- Front or rear wall of a dust hood on a moving machine head; both walls are the same part.
- Datum: the hood's floor and its vertical middle axis.
- Floor: 260 wide, 210 deep. Top plate: 184 x 184, underside at 480 high. The hood is straight up to 390 and narrows above that.
- The side walls stand between the two faces. Their outsides are 260 apart up to 390, and 184 apart at 480.
- Suction: up to 2 kPa. One of the two walls also carries a control box and valves, 5 kg in all.
- Visible from the operator's side; fine wood dust inside.
- 40 a year.

With 40 walls a year, folded sheet is the obvious way. I use 2 mm S235, laser cut with one fold, then welded and painted with the hood.

The blank is 260 wide and straight for 390, then tapers to 184. At 390 the top part is folded in by about 8 degrees, which brings the wall 13 mm inward over the last 90 and meets the square top plate. One shallow fold in each wall makes the whole shoulder, so nothing has to be pressed.

The face spans the full width and covers the side walls' edges. Each corner is then a lap that can be welded from outside. Suction on the 260 x 390 field gives about 17 MPa and half a millimetre of bow. Thinner sheet would distort more in welding and hold the 5 kg box less firmly.

CAD program (CadQuery, mm):

```python
"""Hood face, drawn lying down: y runs up from the hood's floor, x outward from its middle axis, z across the wall."""

import math
import cadquery as cq

HOOD_W = 260
HOOD_D = 210
HOOD_H = 390
HOOD_T = 2
SHOULDER_H = 90
NECK = 184


def folded(line, t, r, width):
    """Sheet whose middle follows the line, bent inward once to an inside radius r."""
    (x0, y0), (x1, y1), (x2, y2) = line
    lean = math.atan2(x1 - x2, y2 - y1)
    dx, dy = t / 2 * math.cos(lean), t / 2 * math.sin(lean)
    miter = t / 2 * math.tan(lean / 2)
    inside = (x1 - t / 2, y1 - miter)
    outside = (x1 + t / 2, y1 + miter)
    return (
        cq.Workplane("XY")
        .polyline([(x0 - t / 2, y0), (x0 + t / 2, y0), outside, (x2 + dx, y2 + dy), (x2 - dx, y2 - dy), inside])
        .close()
        .extrude(width, both=True)
        .edges(cq.selectors.NearestToPointSelector((*inside, 0)))
        .fillet(r)
        .edges(cq.selectors.NearestToPointSelector((*outside, 0)))
        .fillet(r + t)
    )


def hood_line(depth):
    return [((depth - HOOD_T) / 2, 0), ((depth - HOOD_T) / 2, HOOD_H), ((NECK - HOOD_T) / 2, HOOD_H + SHOULDER_H)]


depth = HOOD_D
width = HOOD_W
neck = NECK

top = HOOD_H + SHOULDER_H
outline = (
    cq.Workplane("YZ")
    .polyline([
        (0, -width / 2), (HOOD_H, -width / 2), (top, -neck / 2), (top + 1, -neck / 2),
        (top + 1, neck / 2), (top, neck / 2), (HOOD_H, width / 2), (0, width / 2),
    ])
    .close()
    .extrude(depth)
)
wall = folded(hood_line(depth), HOOD_T, HOOD_T, width).intersect(outline)

result = wall
```
